Two joints of a palletizing arm's wrist have axes at right angles. This hollow part connects them. Origin on the pitch axis x; z is level and runs toward the tool joint.

- Pitch joint: its turning flange, Ø105 and 18 long, ends at x 62; the standing housing's face is at x 81 and must not be touched. Eight radial M4 countersunk screws at x 71, one Ø4 pin at radius 48.5.
- Tool joint: housing face at z 68 with a Ø105 socket, 18 deep; eight radial M4 screws enter at z 77; a Ø4.1 pin hole in the socket's floor, at radius 48.5, fixes the angle.
- A hand opening at z −118 for threading leads, closed by a cap with a Ø105 spigot, 17 long, and four radial M4 screws.
- Rubber bands, Ø118 outside and 17.5 wide, lie on Ø115 seats over the screw heads in branch and tail. The branch's band has a greased lip, which alone runs on the standing housing's face and closes the gap.
- Three leads, up to Ø4, run from one joint to the other.
- Load: 200 Nm peak about x, and each kilogram here loads the whole arm.
- IP54, 300 a year; tooling must stay cheap.

Two crossing barrels with a common hollow are a casting's shape, and 300 a year pays for a pattern but not for a die. So it is sand cast in A356 and hardened to T6.

The main barrel is Ø122 and 186 long, the branch Ø118. Parted in the plane of both axes, the round sides leave the sand without draft. The core comes out at three places, the branch, the tail and the nose, and is held at all of them.

Walls are 5 mm. The metal grows thicker behind the two sockets, where each has a ledge, and at the nose. The branch's ledge carries the flange; the cap bears on the tail's end face, and its spigot stops 1 mm short of the ledge there.

Branch and tail are bored to 105 mm for what enters them. The nose is a milled spigot of Ø104.9, 17 long, with an 89 mm bore, so its 8 mm wall takes M4 threads. The branch face ends at x 80, which leaves 1 mm to the standing housing.

CAD program (CadQuery, mm):

```python
"""Wrist link."""

import math
import cadquery as cq

WRIST_LEAD = 150
JOINT_GAP = 1  # between a housing and the link that turns against it
FIT = 0.05

TOOL_BRANCH = 82
WALL = 4
OUTSIDE, REBATE, BORE, LEDGE_BORE, SOCKET_L = 118, 115, 105, 83, 19  # outside, under the band, bore, ledge's bore, depth
RING_SCREWS, RING_SCREW_Z = 8, -10
DOWEL_D, DOWEL_L, DOWEL_R = 4, 10, 48.5  # diameter, length, radius
SCREW_D, SCREW_HOLE = 4, 4.5

LINK_D = 122
LINK_BRANCH = 80
LINK_TAIL = 118
LINK_NOSE = WRIST_LEAD - TOOL_BRANCH
SUNK = 0.4  # a countersunk head lies this far under the face
SPIGOT_L, SPIGOT_BORE, TAIL_SCREWS = 17, 89, 4
LINK_SPIGOT_D = BORE - 2 * FIT


def cylinder(d, length, origin=(0, 0, 0), plane="XY"):
    return cq.Workplane(plane, origin=origin).circle(d / 2).extrude(length)


def spaced(tool, count):
    """Copies of a tool around Z."""
    out = tool
    for k in range(1, count):
        out = out.add(tool.rotate((0, 0, 0), (0, 0, 1), 360 * k / count).val())
    return out


def socket(count):
    """What is cut away for a socket: its bore with a lead-in, the rebate for the band, and the screw holes."""
    face, floor = -JOINT_GAP, -SOCKET_L
    bore = (
        cq.Workplane("XZ")
        .polyline([(0, floor), (BORE / 2, floor), (BORE / 2, face - 0.5), (BORE / 2 + 0.5, face), (0, face)])
        .close()
        .revolve(360, (0, 0, 0), (0, 1, 0))
    )
    rebate = (
        cq.Workplane("XY", origin=(0, 0, floor))
        .circle(OUTSIDE / 2 + 5)
        .circle(REBATE / 2)
        .extrude(face - floor)
    )
    # the countersink runs on 1 beyond the rebate
    r, sink = SCREW_HOLE / 2, (2.24 * SCREW_D + 2 * SUNK) / 2
    seat, z = REBATE / 2, RING_SCREW_Z
    end = BORE / 2 - 1
    screw = (
        cq.Workplane("XZ")
        .polyline([(end, z), (seat + 1, z), (seat + 1, z + sink + 1), (seat - sink + r, z + r), (end, z + r)])
        .close()
        .revolve(360, (0, z, 0), (1, z, 0))
    )
    tool = bore.union(rebate)
    for k in range(count):
        tool = tool.union(screw.rotate((0, 0, 0), (0, 0, 1), 360 * k / count))
    return tool


def dowel_hole(d, depth):
    """A blind hole down from the origin, which ends in the drill's point."""
    return (
        cq.Workplane("XZ")
        .polyline([(0, 0), (d / 2, 0), (d / 2, -depth), (0, -depth - d / 2 / math.tan(math.radians(59)))])
        .close()
        .revolve(360, (0, 0, 0), (0, 1, 0))
    )


def link_skin():
    return cylinder(LINK_D, LINK_TAIL + LINK_NOSE, (0, 0, -LINK_TAIL)).union(
        cylinder(OUTSIDE, LINK_BRANCH, plane="YZ")
    )


def link_room(extra=1.0):
    ledge, wall = SOCKET_L + 9, WALL + 1
    return (
        cylinder(LINK_D - 2 * wall, LINK_TAIL - ledge + LINK_NOSE - 6, (0, 0, ledge - LINK_TAIL))
        .cut(cylinder(OUTSIDE - 2, ledge, (LINK_BRANCH - ledge - 8, 0, 0), "YZ"))
        .union(cylinder(LEDGE_BORE, LINK_BRANCH + extra, plane="YZ"))
        .union(cylinder(LEDGE_BORE, ledge + extra, (0, 0, -LINK_TAIL - extra)))
        .union(cylinder(SPIGOT_BORE, SPIGOT_L + 6 + extra, (0, 0, LINK_NOSE - 6)))
    )


spigot = cylinder(LINK_SPIGOT_D, SPIGOT_L, (0, 0, LINK_NOSE)).faces(">Z").edges().chamfer(0.5)
link = link_skin().union(spigot).cut(link_room())

# sockets of the tail and of the branch
link = link.cut(
    socket(TAIL_SCREWS).rotate((0, 0, 0), (1, 0, 0), 180).translate((0, 0, -LINK_TAIL - JOINT_GAP))
)
link = link.cut(
    socket(RING_SCREWS).rotate((0, 0, 0), (0, 1, 0), 90).translate((LINK_BRANCH + JOINT_GAP, 0, 0))
)

# tapped holes through the spigot's wall
thread = (BORE - SPIGOT_BORE) / 2 + 0.5
screw_z = LINK_NOSE - JOINT_GAP - RING_SCREW_Z
tapped = cylinder(SCREW_D, thread, (BORE / 2 - thread, 0, screw_z), "YZ")
for k in range(RING_SCREWS):
    link = link.cut(tapped.rotate((0, 0, 0), (0, 0, 1), 360 * k / RING_SCREWS))

# The dowel is pressed in to 1 over half of its length.
angle = math.radians(180 / RING_SCREWS)
across, along = DOWEL_R * math.sin(angle), DOWEL_R * math.cos(angle)
link = link.cut(
    dowel_hole(DOWEL_D, DOWEL_L / 2 + 3).translate((-across, -along, LINK_NOSE + SPIGOT_L))
)
link = link.cut(
    dowel_hole(DOWEL_D + 0.1, DOWEL_L / 2)
    .rotate((0, 0, 0), (0, 1, 0), 90)
    .translate((LINK_BRANCH + JOINT_GAP - SOCKET_L, -across, along))
)

result = link
```
